7500 of these are needed a year, thirty for each small tracked robot. They roll on the inside of the track belt and carry the robot's weight.

1. The axis is fixed 8.5 mm above the belt's running face, and neighbouring axes are 20 mm apart.
2. The roller runs in a smooth lane of the belt 15.6 mm wide, beside a guide rib that it may touch. The rib is on the inboard side, and the support's face stands 0.7 mm outboard of it.
3. It turns with a dry bush, 5.5 mm outside and 10 long, on a fixed screw. The screw's head is 7 mm across and 2.2 high, and its underside is 11.8 mm from the support's face. The head mustn't stand out of the roller.
4. A stair edge can put 150 N on one roller.
5. About 2600 rpm at full speed, in water and grit.

The axis height sets the diameter at 17 mm, which leaves 3 mm between neighbours. At 7500 a year a mould pays its way, and acetal suits it: it slides well on the rib and takes up little water.

A solid roller would be almost 6 mm thick round the bore and would sink as it cooled. I core it from the inboard face into a hub and a tread, both a little under 2 mm thick, joined by a web at the outboard end. With a recess only as wide as the screw's head needs, that web would be 3.5 mm thick, twice the walls, and would itself sink and draw the tread in. So the outer 1.7 mm of the screw's recess is 13 mm across, which leaves a web of 1.8 mm. The tread tapers by 0.12 mm in radius so that it leaves the mould.

The roller is 14.3 mm wide, so it keeps at least 0.3 mm to either side of its lane. A recess 2.8 deep takes the screw's head and leaves a hub 11.5 mm long, which has 0.3 mm of end play. A roller 14 mm wide would have 0.6 mm, and against its support it would be only just flush with the head, so any wear or tolerance would let the head stand out. At 14.3 mm it covers the head by at least 0.3 mm. The bore is reamed to 5.46 mm, so that the bush presses in.

The model, in FreeCAD:

```python
"""Road roller. Z runs outboard along its axis, from its inboard face."""

import FreeCAD as App
import Part
from FreeCAD import Vector

ROLLER_D = 17
ROLLER_B = 14.3  # covers the screw's head even against the support
ROLLER_BUSH = (4, 5.5, 10)
ROLLER_RECESS = 2.8  # its outer 1.7 is wider than the screw's head needs, to thin the web
ROLLER_BORE = ROLLER_BUSH[1] - 0.04


def half_section(points):
    """A closed (radius, z) outline, to be revolved about Z."""
    return Part.Face(Part.makePolygon([Vector(r, 0, z) for r, z in points + points[:1]]))


r, bore, t = ROLLER_D / 2, ROLLER_BORE / 2, 2
section = half_section([(bore + 0.3, 0), (4.4, 0), (4.5, ROLLER_B - 4.7), (r - t - 0.6, ROLLER_B - 3.5), (r - t + 0.1, ROLLER_B - 3.5), (r - t + 0.2, 0), (r - 0.12, 0),
                        (r, ROLLER_B - 1), (r - 0.8, ROLLER_B), (r - t, ROLLER_B), (r - t - 0.1, ROLLER_B - 1.7), (4, ROLLER_B - 1.7), (3.9, ROLLER_B - ROLLER_RECESS), (bore, ROLLER_B - ROLLER_RECESS), (bore, 0.5)])

result = section.revolve(Vector(0, 0, 0), Vector(0, 0, 1), 360)
Part.show(result)
```
